What holds a toy spider's foot to its shin? That is your part. It also ties the two shin plates together and keeps them apart.

Measure along the pin from the leg's middle plane. The plates' inner faces stand at -3.2 and +3.2 mm. Their 5.2 mm bores start there with a 0.4 mm lead-in, 6.0 mm across at its mouth, and run out to rings that end at -7.2 and +7.2 mm. The foot has a 6.2 mm bore, is 3.3 mm thick, and belongs between -0.2 and +3.1 mm. It must swing freely through 51° under its own weight, without wandering sideways. A lug on the foot sweeps through the remaining gap, 4.4 mm from the axis and beyond.

A standing foot carries up to 1.4 N. A child pushes the plates on by thumb, with no tool and no separate fastener. Yearly need: 360,000, from a mould without slides if possible.

Snapping at both ends and letting the foot turn freely both point to acetal. The pin is moulded lying down, so its barbs and slots fall in the parting and need no slide.

The foot swings on a 6.0 mm step. Beside it, a drum 8.2 mm in diameter fills the gap from -3.2 to -0.3 mm. That leaves 3.5 mm for the 3.3 mm foot, and the drum's 4.1 mm radius passes inside the lug. Step and drum together space the plates. The drum has a flat to push on. The step needs one too: against a 6.0 mm mouth at +3.2 mm it meets only the rim, and a slightly small or rounded step lets that plate creep in on the foot's 0.2 mm of play. The step can't grow, since the foot turns on it with a 6.2 mm bore. So the designer of the plate at +3.2 mm is asked to shrink its lead-in from 0.4 to 0.2 mm. The mouth is then 5.6 mm, which gives the step a land 0.2 mm wide, broken only where the slot cuts through it on two sides. The peg still finds its way in, as its tip is only 3.0 mm across.

Each end is a 5.0 mm split peg. Its barbs stand 0.4 mm out and latch at 7.4 mm, 0.2 mm beyond the ring. The slot widens from 2.4 to 3.2 mm toward the barbs, so the fingers thin toward their tips and bend along their whole length.

Four pockets in the drum leave a 1 mm rib between them and keep the section from getting thick.

CAD program (CadQuery, mm):

```python
"""Ankle pin. The foot swings on its step, between its pocketed drum and the left shin plate."""

from math import radians, tan
import cadquery as cq

DRAFT = 1
PLAY = 0.2  # of running fits, on the diameter or endwise, and behind a barb
PEG_BORE = 5.2
PEG_D = PEG_BORE - PLAY
BARB, BARB_LENGTH, BARB_LEAD = 0.4, 2.4, 18  # each half of the head stands off the axis by the barb; a thumb pushes it home with 10 to 25 N
PEG_SLOT = (2.4, 3.2, 1.8)  # its width at the root, behind the barb and in the head: the fingers taper inside
PIN_STEP_D = 6  # the barbs pass through what sits on it; a lead-in of 0.2 in the left shin plate leaves it a land
DRUM_R = 4.1
SHIN_Z, ANKLE_RING_Z = (3.2, 5.2), 7.2
FOOT_BLADE_Z = (-0.2, SHIN_Z[0] - PLAY / 2)
DRUM_POCKET = (0.5, 2.5, 0.8)  # of the ankle pin: from and to, either side of its rib, and the wall at each end


def grown(points, amount):
    """The corners of a counterclockwise polygon, with its sides moved out."""
    corners = [cq.Vector(*p) for p in points]
    moved = []
    for a, b, c in zip(corners[-1:] + corners[:-1], corners, corners[1:] + corners[:1]):
        u, v = (b - a).normalized(), (c - b).normalized()
        p = b + (u - v) * (amount / u.cross(v).z)
        moved.append((p.x, p.y))
    return moved


def both_sides(half):
    return [*half, *[(-a, b) for a, b in reversed(half)]]


def snap_peg(grip):
    """A peg along z with a barbed, domed head at the end of its grip. The slot is cut by peg_slot()."""
    r, ramp = PEG_D / 2, 0.5
    shoulder = (r - ramp, 0.2 + ramp / tan(radians(BARB_LEAD)))
    profile = (
        cq.Sketch()
        .polygon([(0, 0), (r, 0), (r, 0.2), shoulder, (r - 1.4, BARB_LENGTH), (0, BARB_LENGTH), (0, 0)])
        .vertices(cq.selectors.NearestToPointSelector((*shoulder, 0)))
        .fillet(1)
    )
    head = cq.Workplane("XZ").placeSketch(profile).revolve(360, (0, 0), (0, 1))
    return (
        cq.Workplane("XY")
        .circle(r)
        .extrude(grip)
        .union(head.translate((0, BARB, grip)))
        .union(head.translate((0, -BARB, grip)))
    )


def peg_slot(start, grip):
    """The slot between the fingers of a peg, which widens from the middle toward both sides."""
    root, neck, head = (width / 2 for width in PEG_SLOT)
    points = both_sides([(root, start), (neck, grip - 0.4), (head, grip + 0.5), (head, grip + BARB_LENGTH + 1)])

    def section(x):
        grow = abs(x) * tan(radians(DRAFT))
        corners = grown(points, grow)
        sketch = cq.Sketch().polygon([*corners, corners[0]]).vertices("<Y").fillet(0.6 + grow)
        return sketch.moved(cq.Location(cq.Vector(0, 0, x)))

    return cq.Workplane("YZ").placeSketch(section(-5), section(0), section(5)).loft(ruled=True)


def snap_pin(diameter, step, grip, slots):
    """A stepped pin with a barb at each end; the slots of the upper and the lower one start so far from its middle."""
    pin = cq.Workplane("XY").circle(diameter / 2).extrude(step, both=True)
    for turn, slot in zip((0, 180), slots):
        pin = pin.union(snap_peg(grip).rotate((0, 0, 0), (1, 0, 0), turn))
        pin = pin.cut(peg_slot(slot, grip).rotate((0, 0, 0), (1, 0, 0), turn))
    return pin


low, high, (rib, reach, wall) = -SHIN_Z[0], FOOT_BLADE_Z[0] - PLAY / 2, DRUM_POCKET

drum = (
    cq.Workplane("XZ")
    .polyline([(0, low), (3.3, low), (DRUM_R, low + 0.05), (DRUM_R, high - 0.05), (3.3, high), (0, high)])
    .close()
    .revolve(360, (0, 0), (0, 1))
)

width, height = reach - rib, high - low - 2 * (wall + 0.1)
spread = 2 * DRUM_R * tan(radians(DRAFT))
pockets = (
    cq.Workplane("YZ", origin=(1, (rib + reach) / 2, (low + high) / 2))
    .rect(width, height)
    .workplane(offset=DRUM_R)
    .rect(width + spread, height + spread)
    .loft(ruled=True)
    .mirror("XZ", (0, 0, 0), union=True)
    .mirror("YZ", (0, 0, 0), union=True)
)

result = (
    snap_pin(PIN_STEP_D, SHIN_Z[0], ANKLE_RING_Z + PLAY, (1.8, SHIN_Z[0] + 0.05))
    .union(drum)
    .cut(pockets)
)
```
